Between two friction linings of a motor's holding brake sits the plate designed here, 6,000 a year. About its own axis, it takes a bonded lining ring on each face, 126 mm outside and 88 mm inside, and slides on a hardened hub with twelve straight splines 5.5 mm wide, 40 mm across the roots and 46 mm across the tips. It passes 63 N m to the hub, must float along it by up to 0.3 mm when the brake opens, runs at up to 3,000 r/min in dry dust, may be up to 4 mm thick, and has to clear three pillars whose inner sides lie at a radius of 64 mm.

This is a flat plate with a splined opening, so one stroke of a compound die makes both outlines, true to each other. S355 is ground on both faces, because the brake's gap depends on parallel linings, and phosphated for the bond.

The outside is 126 mm, as large as the linings, which leaves 1 mm to the pillars.

The opening repeats the hub's splines with 0.2 mm more width and 0.3 mm of room at roots and tips. The flanks alone touch, so the plate slides freely, with about half a degree of play.

At 2.8 mm thick, each flank carries about 240 N on some 5 mm² after the 0.5 mm corner radii, or 50 MPa. If only three splines share the load it is about 205 MPa, still under this steel's yield of 355 MPa.

CAD program (CadQuery, mm):

```python
"""Disc carrier."""

import math
import cadquery as cq

LEAD = 0.5
BRAKE_DISC_D = 126
CARRIER_T = 2.8
SPLINES, SPLINE_ROOT, SPLINE_TIP, SPLINE_W, SPLINE_PLAY, SPLINE_CLEAR = 12, 40, 46, 5.5, 0.2, 0.6


def polar(r, angle):
    return (r * math.cos(math.radians(angle)), r * math.sin(math.radians(angle)))


def spline_outline(play=0, clear=0):
    """Twelve straight-sided splines, the first of them centred on +Y."""
    half, points = (SPLINE_W + play) / 2, []
    root, tip = (SPLINE_ROOT + clear) / 2, (SPLINE_TIP + clear) / 2
    for k in range(SPLINES):
        points += [polar(r, 90 + k * 360 / SPLINES + math.degrees(math.asin(side * half / r))) for r, side in ((root, -1), (tip, -1), (tip, 1), (root, 1))]
    return points


spline = (
    cq.Workplane("XY")
    .polyline(spline_outline(SPLINE_PLAY, SPLINE_CLEAR))
    .close()
    .extrude(CARRIER_T)
    .edges("|Z")
    .fillet(LEAD)
)

carrier = cq.Workplane("XY").circle(BRAKE_DISC_D / 2).extrude(CARRIER_T).cut(spline)

result = carrier
```
